This part is one side of a rolling TV stand's base: it joins two castors to a 25 mm upright that stands on its top. Measured from the upright's axis and the floor, the castor stems are 131 mm behind and 289 mm in front; each leg ends 55 mm up on a nut with a 22 mm body and a 25 mm flange; a 25 mm cross rail meets both legs at 148 mm; the top's axis lies at 494 mm, and there two 30 mm wide shelf lugs are welded to its side, centred 16 mm behind and 50 mm in front. A front castor pushes up with as much as 245 N, 276 mm in front of the upright, indoors, and 40,000 are needed a year.

One bent tube does the whole job without a joint at the corners. I use S235 tube, 25 × 1.2 mm, whose 22.6 mm bore takes the nut's body. The worst bending is beside the upright: 245 N × 276 mm on 510 mm³ gives 133 MPa, against a yield of 235 MPa.

Six bends in one plane share a 55 mm radius, 2.2 diameters, so one mandrel tool makes them all. That radius keeps the top straight from 34 mm behind the upright's axis. The rear lug's edge is at 31 mm, so a radius above 58 mm would put it on the bend.

Each leg steps in by 42 mm at a 22° dogleg. Below it the leg stays vertical to 192 mm, so the rail meets a straight tube. The hoop is powder-coated after welding.

CAD program (FreeCAD, mm):

```python
"""Leg hoop. Heights are from the floor; y = 0 is midway between the legs, 79 mm in front of the upright's axis."""

import math

import FreeCAD as App
import Part
from FreeCAD import Vector

TUBE, BEND_R = 25, 55
WALL = 1.2
FOOT_Z = 52
KNEE_Z = 307
CROWN_Z = 494
KNEE_Y = 168
FOOT_Y = 210
DOGLEG = 22
ANKLE_Z = KNEE_Z - (FOOT_Y - KNEE_Y) / math.tan(math.radians(DOGLEG))
NUT_FLANGE = 3


def bent_path(points, radius):
    edges = []
    start = points[0]
    for before, corner, after in zip(points, points[1:], points[2:]):
        d_in = (corner - before).normalize()
        d_out = (after - corner).normalize()
        half = d_in.getAngle(d_out) / 2
        setback = radius * math.tan(half)
        arc_start = corner - d_in * setback
        arc_end = corner + d_out * setback
        inward = (d_out - d_in).normalize()
        arc_mid = corner + inward * (radius / math.cos(half) - radius)
        edges.append(Part.LineSegment(start, arc_start).toShape())
        edges.append(Part.Arc(arc_start, arc_mid, arc_end).toShape())
        start = arc_end
    edges.append(Part.LineSegment(start, points[-1]).toShape())
    return Part.Wire(edges)


def bent_tube(corners, wall=WALL):
    points = [Vector(0, y, z) for y, z in corners]
    path = bent_path(points, BEND_R)
    outer, inner = [
        path.makePipeShell([Part.Wire(Part.makeCircle(r, points[0]))], True, False)
        for r in (TUBE / 2, TUBE / 2 - wall)
    ]
    return outer.cut(inner)


leg = [(FOOT_Y, FOOT_Z + NUT_FLANGE), (FOOT_Y, ANKLE_Z), (KNEE_Y, KNEE_Z), (KNEE_Y, CROWN_Z)]

result = bent_tube([(-y, z) for y, z in leg] + leg[::-1])
Part.show(result)
```
